Left half of a toy's gearbox, 200,000 a year. Datum: the flywheel's axis at the joint with the right half; (forward, up), depth to the left.

- Axle gears at (±33, -3.5): 13.3 across, 4.7 mm journals to depth 8. The frame takes a sleeve in a 7.2 mm bore, to depth 14.4.
- Gears on 2 mm pins: 21.7 across at (±16.8, -1.8), 15.6 at (-3.6, 9.2), 15.1 at (6.2, 7.4). Hubs end at depth 4.8, pins at 7.7. All but the last have gate marks round their bores, up to 3.6 across.
- On the flywheel's axis: a gear with a 5.65 mm bore, depth 0.8 to 4.8; inside it, the spindle's 1.5 mm journal to depth 5 and its 3 mm collar to 1.4.
- Right half: 2 mm pegs at (±28, -11.4), 2 x 6 screws at (±29.3, 6) and (0, -11.1).

The floor below is 15 mm under the datum. Worst load: 110 N on a 21.7 mm gear, 2.8 deep.

Every shaft runs left to right, so the half can be one ABS moulding in which a single tool side forms all the seats. Their spacing then depends on that side alone.

The shell is 1.3 mm thick, 6.6 deep, and follows the gears in round lobes with 0.4 mm over the tips.

Pins sit in blind holes of 2.05 mm that end at depth 8, closed by small caps outside. Of the 110 N about 75 reaches this side: 75 / (2 × 2.1) = 18 MPa behind the lead-in. ABS bears that, but a short pin pushed to the right would raise it to about 30, which is near the limit. Where gears have gate marks, the stop face is a ring with a 4 mm hollow.

On the flywheel's axis two parts share one place. A 5.5 mm stub carries the gear, and its 1.65 mm bore carries the spindle, with a wider mouth for the collar.

Sleeves reach out to depth 14 along the axles and hold the gears' journals in 4.85 mm bores. Screw heads sink into wells and bear 1.3 mm from the joint, so that short screws reach the other half.

CAD program (CadQuery, mm):

```python
"""Gearbox left. x runs forward, y up from the ground and z to the right from the joint: the brief's datum is at (0, 20, 0), and its depth is -z."""

import math
import cadquery as cq

POD_Y = 33
AXLE_Z = 16.5
THIN_WALL = 1.3
DRAFT = 1
RUN = 0.15
LEAD_IN = 0.3
LAND, PIN_DRAFT = 1.5, 0.6  # a long moulded bore is true over this length and opens beyond it
CLEAR_D = 2.3
BOSS_R = 2.1
WELL_R, WELL_BORE_R = 3.15, 2.1  # tubes that sink a screw head
PEG_HOLE_D = 2.1
JOURNAL_D = 4.7
AXLE_ROOM_D = 3.7
AXLE_GEAR_X = 8
ROW_MODULE = 0.6
FINE_MODULE = 0.5
ADDENDUM = 1.1
AXLE_TEETH = 20
IDLER_TEETH = 34
MIDDLE_TEETH = 22
FIRST_TEETH = 29
STEP_TEETH = 28
PINION_TEETH = 10
PINION_SHIFT, PINION_ADDENDUM = 0.4, 1.34
ROW_X = (-4.8, -0.8)
STEP_X = (3.2, 4.8)
GEAR_X = (ROW_X[0], STEP_X[1])
PIN_HUB_X = (ROW_X[0], 4)  # the hub of a gear on a pin reaches from boss to boss, so that it can't rock into the next plane
GEAR_FLOAT = 0.2
PIN_L = 14
PIN_X = -7.7
PIN_SEAT_D = 2.05
PIN_FLOAT = 0.3
STUB_D = 5.5
SPRING_COLLAR_T = 0.6
SPRING_ROOM_D = 3.5
SPRING_L = 4
SPINDLE_D, SPINDLE_X = 1.5, (-5, 15.7)
FLYWHEEL_Z, STEP_ANGLE = 20, 50
MIDDLE_CENTRES = ROW_MODULE * ((MIDDLE_TEETH + PINION_TEETH) / 2 + PINION_SHIFT)
FIRST_CENTRES = FINE_MODULE * ((FIRST_TEETH + PINION_TEETH) / 2 + PINION_SHIFT)
STEP_CENTRES = FINE_MODULE * ((STEP_TEETH + PINION_TEETH) / 2 + PINION_SHIFT)
FIRST_ANGLE = STEP_ANGLE + math.degrees(math.acos((MIDDLE_CENTRES ** 2 + STEP_CENTRES ** 2 - FIRST_CENTRES ** 2) / (2 * MIDDLE_CENTRES * STEP_CENTRES)))
IDLER_SHARE = (IDLER_TEETH + MIDDLE_TEETH) / (2 * IDLER_TEETH + MIDDLE_TEETH + AXLE_TEETH)  # of the way from the flywheel to an axle


def polar(r, angle, about=(0, 0)):
    return (about[0] + r * math.cos(math.radians(angle)), about[1] + r * math.sin(math.radians(angle)))


def slope(angle):
    return math.tan(math.radians(angle))


AXLES_AT = [(-POD_Y, AXLE_Z), (POD_Y, AXLE_Z)]
IDLERS_AT = [(way * POD_Y * IDLER_SHARE, FLYWHEEL_Z + (AXLE_Z - FLYWHEEL_Z) * IDLER_SHARE) for way in (-1, 1)]
FLYWHEEL_AT = (0, FLYWHEEL_Z)
FIRST_AT = polar(MIDDLE_CENTRES, FIRST_ANGLE, FLYWHEEL_AT)
STEP_AT = polar(STEP_CENTRES, STEP_ANGLE, FLYWHEEL_AT)
PINS_AT = [*IDLERS_AT, FIRST_AT, STEP_AT]
BOX_X, TIP_ROOM, FLYWHEEL_ROOM_R = 6.6, 0.4, 12.6
BOX_FLOOR = BOX_X - THIN_WALL
SLEEVE_R = 3.45
SLEEVE_X = 14
PIP_R, PIP_FLOOR = 2.1, 0.9  # closes a pin's seat
THRUST_R, AXLE_THRUST_R, GATE_RELIEF_D = 2.9, 3.4, 4
BOX_SCREWS_AT = [(-29.3, 26), (29.3, 26), (0, 8.9)]
BOX_PEGS_AT = [(-28, 8.6), (28, 8.6)]
BOX_WEBS_AT, BOX_WEB_R = [(side * y, z) for y, z in ((28.3, 23.8), (27.2, 10.2)) for side in (-1, 1)], 1.6  # fill the notches behind the lugs
LOBE_ROUND = 3.6  # the highest lobe is rounded off to clear the toy's roof, which slopes down to the side


def post(at, r, z0, z1, draft=DRAFT):
    """A round boss or hole of radius r at z0, which narrows toward z1."""
    base, way = cq.Vector(*at, z0), cq.Vector(0, 0, z1 - z0)
    height = abs(z1 - z0)
    if draft:
        solid = cq.Solid.makeCone(r, r - height * slope(draft), height, base, way)
    else:
        solid = cq.Solid.makeCylinder(r, height, base, way)
    return cq.Workplane(obj=solid)


def bore(at, d, z0, z1):
    return post(at, d / 2, z0, z1, 0)


def long_bore(at, d, z0, z1):
    """A bore that is true from z0 over its land, and opens from there toward z1 to free the mould's pin."""
    land = z0 + math.copysign(LAND, z1 - z0)
    return bore(at, d, z0, land).union(post(at, d / 2, land, z1, -PIN_DRAFT))


def turned(profile):
    """A solid of revolution about z from (radius, z) corners."""
    return cq.Workplane("XZ").polyline(profile).close().revolve(360, (0, 0, 0), (0, 1, 0))


def round_hole(d, mouth, end):
    """A seat with a lead-in at its mouth."""
    return turned([(0, mouth), (d / 2 + 0.2, mouth), (d / 2, mouth + math.copysign(LEAD_IN, end - mouth)), (d / 2, end), (0, end)])


def tip_r(teeth, module):
    return module * (teeth / 2 + (PINION_ADDENDUM if teeth == PINION_TEETH else ADDENDUM))


def chambers(way, depth):
    """One lobe round each gear: the outside of a half, or the room depth inside it."""
    wheels = [(FIRST_AT, FIRST_TEETH, FINE_MODULE), (STEP_AT, STEP_TEETH, FINE_MODULE),
              *[(at, AXLE_TEETH, ROW_MODULE) for at in AXLES_AT], *[(at, IDLER_TEETH, ROW_MODULE) for at in IDLERS_AT]]
    rooms = [*[(at, tip_r(teeth, module) + TIP_ROOM) for at, teeth, module in wheels], (FLYWHEEL_AT, FLYWHEEL_ROOM_R)]
    highest, *others = [post(at, r + THIN_WALL - depth, 0, way * (BOX_X - depth)) for at, r in rooms]
    lobes = highest.edges(">Z" if way > 0 else "<Z").fillet(LOBE_ROUND - depth)
    for lobe in others:
        lobes = lobes.union(lobe)
    return lobes


def gearbox_half(way, screw_r, gated=()):
    """The shell, the axle sleeves, the pin seats and the lugs that both halves have. At the pins in gated, the thrust face clears the scar of a gear's gate."""
    face, floor = way * (GEAR_X[1] + GEAR_FLOAT), way * BOX_FLOOR
    pin_face = PIN_HUB_X[1] + GEAR_FLOAT if way > 0 else PIN_HUB_X[0] - GEAR_FLOAT
    pin_end = PIN_X + PIN_L + PIN_FLOAT if way > 0 else PIN_X - PIN_FLOAT
    half = chambers(way, 0)
    for places, r in ((BOX_SCREWS_AT, screw_r), (BOX_PEGS_AT, BOSS_R), (BOX_WEBS_AT, BOX_WEB_R)):
        for at in places:
            half = half.union(post(at, r, 0, way * BOX_X))
    half = half.cut(chambers(way, THIN_WALL).cut(post(BOX_SCREWS_AT[2], screw_r, 0, floor, -DRAFT)))
    for at in AXLES_AT:
        step = way * (AXLE_GEAR_X + 3 * GEAR_FLOAT)
        half = (
            half.union(post(at, SLEEVE_R + 0.04, way * BOX_X, way * SLEEVE_X, PIN_DRAFT))
            .union(post(at, AXLE_THRUST_R, face, floor, -DRAFT))
            .cut(long_bore(at, JOURNAL_D + RUN, step, face))
            .cut(post(at, AXLE_ROOM_D / 2, way * SLEEVE_X, step, -PIN_DRAFT))
        )
    for at in PINS_AT:
        half = (
            half.union(post(at, PIP_R, way * BOX_X, pin_end + way * PIP_FLOOR))
            .union(post(at, THRUST_R if at in gated else PIP_R, pin_face, floor, -DRAFT))
            .cut(round_hole(PIN_SEAT_D, floor if at in gated else pin_face, pin_end).translate((*at, 0)))
        )
    for at in gated:
        half = half.cut(bore(at, GATE_RELIEF_D, pin_face, floor))
    return half


thrust, tip = ROW_X[0] - GEAR_FLOAT, ROW_X[1] + GEAR_FLOAT
collar_room = STEP_X[0] - SPRING_L - SPRING_COLLAR_T - 3 * GEAR_FLOAT
part = (
    gearbox_half(-1, WELL_R, [*IDLERS_AT, FIRST_AT])
    .union(post(FLYWHEEL_AT, STUB_D / 2 + 2, -BOX_FLOOR, thrust))
    .union(post(FLYWHEEL_AT, STUB_D / 2, thrust, tip, PIN_DRAFT))
    .cut(bore(FLYWHEEL_AT, SPINDLE_D + RUN, SPINDLE_X[0] - GEAR_FLOAT, tip))
    .cut(post(FLYWHEEL_AT, SPRING_ROOM_D / 2, tip, collar_room))
)
for at in BOX_SCREWS_AT:
    part = part.cut(post(at, WELL_BORE_R - 0.1, -THIN_WALL, -BOX_X, -DRAFT)).cut(bore(at, CLEAR_D, -BOX_X, 0))
for at in BOX_PEGS_AT:
    part = part.cut(long_bore(at, PEG_HOLE_D, 0, -BOX_X))

result = part
```
